This part is the floor of the press in a benchtop plate sealer and carries its motorised drawer. Datum: the press axis at the plane of the drawer's carriages, y to the rear.

- Carriages at x = ±50, y = 0, each with M3 threads on 15 × 16 mm, press down with 100 N each.
- Side walls: inner faces at x = ±79.5, M3 clearance holes at y = 3.5, 88.5 and 173.5, z = −10.
- NEMA 17 motor below, on 15 mm spacers, axis at (−5, 11.5). Its 22 mm pinion comes up from below and is set sideways against a rack.
- Tray lug at x = 23, above z = 1: front face stops at y = 41.5, rear face at 178.5 on a 4.5 mm high magnet with M4 stud, z = 6.
- Slotted sensors at x = −29, y = 35.5 and 169.5, with 7.5 × 4.5 mm sockets underneath.
- Most rail screws, at x = ±50, are tightened from below.

Indoor use; 1,500 a year.

Each carriage presses 29.5 mm from a side wall, so the floor bends with 100 × 29.5 = 2,950 N mm. In 3 mm steel, a 100 mm strip less the 25 mm pinion hole sees 2,950 / (75 × 3² / 6) = 26 MPa. DC01 carries that easily, and 3 mm also takes M3 threads for the wall and sensor screws. The sheet is laser-cut, bent and powder-coated.

Two 17 mm flanges turn down against the walls. Their screw holes stay clear of the bends, and the top stays flat for the carriages.

The 25 mm hole passes the pinion with 1.5 mm all round. The motor's holes are slots with 1 mm of sideways travel, which sets the mesh.

A tab bent up at the rear holds the magnet. At the front, the 7 mm head of an M4 screw at y = 38 meets the lug. Holes of 10 mm pass the sensor sockets. Two of 8 mm let a key reach the front three screws of each rail as the drawer moves over them.

The model, in OpenSCAD:

```openscad
// Deck. The brief's datum lies at x = 0, y = PRESS_Y = 16.5, z = DECK_Z = 92 here.

$fn = 96;

PLATE_T = 3;
PLATE_R = 2;
INSIDE = 79.5;
DECK_SCREWS = [for (y = [20, 105, 190]) [y, 82]];
STROKE = 134;
TRAY_Z = 105;
TRAY_END = 61;
TRAY_UNDER = TRAY_Z - PLATE_T;
NEST_Y = -117.5;
PRESS_Y = NEST_Y + STROKE;
RAIL_X = 50;
RAIL_Y = -50;
GUIDE_H = 10;
RAIL_SCREWS = [for (x = [RAIL_X, -RAIL_X]) [x, RAIL_Y + 40]];
CARRIAGE_HOLES = [for (x = [7.5, -7.5], y = [8, -8]) [x, y]];
CARRIAGE_SCREWS = [for (s = [1, -1], p = CARRIAGE_HOLES) [s * RAIL_X + p[0], PRESS_Y + p[1]]];
MAGNET_H = 4.5;
MAGNET_Z = 98;
MAGNET_Y = TRAY_END + STROKE + MAGNET_H;
DECK_Z = TRAY_UNDER - GUIDE_H;
DECK_FRONT = -44;
DECK_END = MAGNET_Y - PLATE_R;
PINION_X = -5;
PINION_Y = 28;
NEMA_HOLES = [for (x = [15.5, -15.5], y = [15.5, -15.5]) [x, y]];  // NEMA 17
MOTOR_SCREWS = [for (p = NEMA_HOLES) [PINION_X + p[0], PINION_Y + p[1]]];
STOP_X = 23;
STOP_Y = TRAY_END - PLATE_T - 3.5;
VANE_X = -29;
VANE_Y = 52;
FORK_PITCH = 19;
FORKS = [[VANE_X, VANE_Y], [VANE_X, VANE_Y + STROKE]];
FORK_SCREWS = [for (p = FORKS, s = [1, -1]) [p[0] + s * FORK_PITCH / 2, p[1]]];

eps = 0.01;

// Holes down through the deck's plate.
module holes(points, d) {
    for (p = points)
        translate([p[0], p[1], DECK_Z - PLATE_T - eps])
            cylinder(d = d, h = PLATE_T + 2 * eps);
}

// A square bend and its leg, along z; the outside corner line is at the origin.
module flange(width, height, t = PLATE_T, r = PLATE_R) {
    c = r + t;
    step = 3.75;
    linear_extrude(width, center = true)
        polygon(concat(
            [[-c - eps, 0]],
            [for (a = [-90:step:0]) [-c + c * cos(a), c + c * sin(a)]],
            [[0, height], [-t, height]],
            [for (a = [0:-step:-90]) [-c + r * cos(a), c + r * sin(a)]],
            [[-c - eps, t]]
        ));
}

module side() {
    difference() {
        translate([INSIDE, (DECK_FRONT + DECK_END) / 2, DECK_Z])
            rotate([-90, 0, 0])
                flange(DECK_END - DECK_FRONT, 17);
        for (p = DECK_SCREWS)
            translate([INSIDE - PLATE_T - eps, p[0], p[1]])
                rotate([0, 90, 0])
                    cylinder(d = 3, h = PLATE_T + 2 * eps);
    }
}

module magnet_flange() {
    difference() {
        translate([STOP_X, MAGNET_Y + PLATE_T, DECK_Z - PLATE_T])
            rotate([90, 0, 90])
                flange(16, 17);
        translate([STOP_X, MAGNET_Y - eps, MAGNET_Z])
            rotate([-90, 0, 0])
                cylinder(d = 4.2, h = PLATE_T + 2 * eps);
    }
}

module plate() {
    half = INSIDE - PLATE_T - PLATE_R;
    difference() {
        translate([-half, DECK_FRONT, DECK_Z - PLATE_T])
            cube([2 * half, DECK_END - DECK_FRONT, PLATE_T]);
        holes(CARRIAGE_SCREWS, 3.4);
        // slots set the pinion's mesh with the rack in place
        for (p = MOTOR_SCREWS)
            hull()
                holes([for (s = [1, -1]) [p[0] + s / 2, p[1]]], 3.4);
        holes([[PINION_X, PINION_Y]], 25);
        holes(FORK_SCREWS, 3);
        holes([[STOP_X, STOP_Y]], 4.3);
        holes(RAIL_SCREWS, 8);  // the rails' screws pass over these, and are tightened once the drawer runs freely
        holes(FORKS, 10);
    }
}

union() {
    plate();
    side();
    mirror([1, 0, 0]) side();
    magnet_flange();
}
```
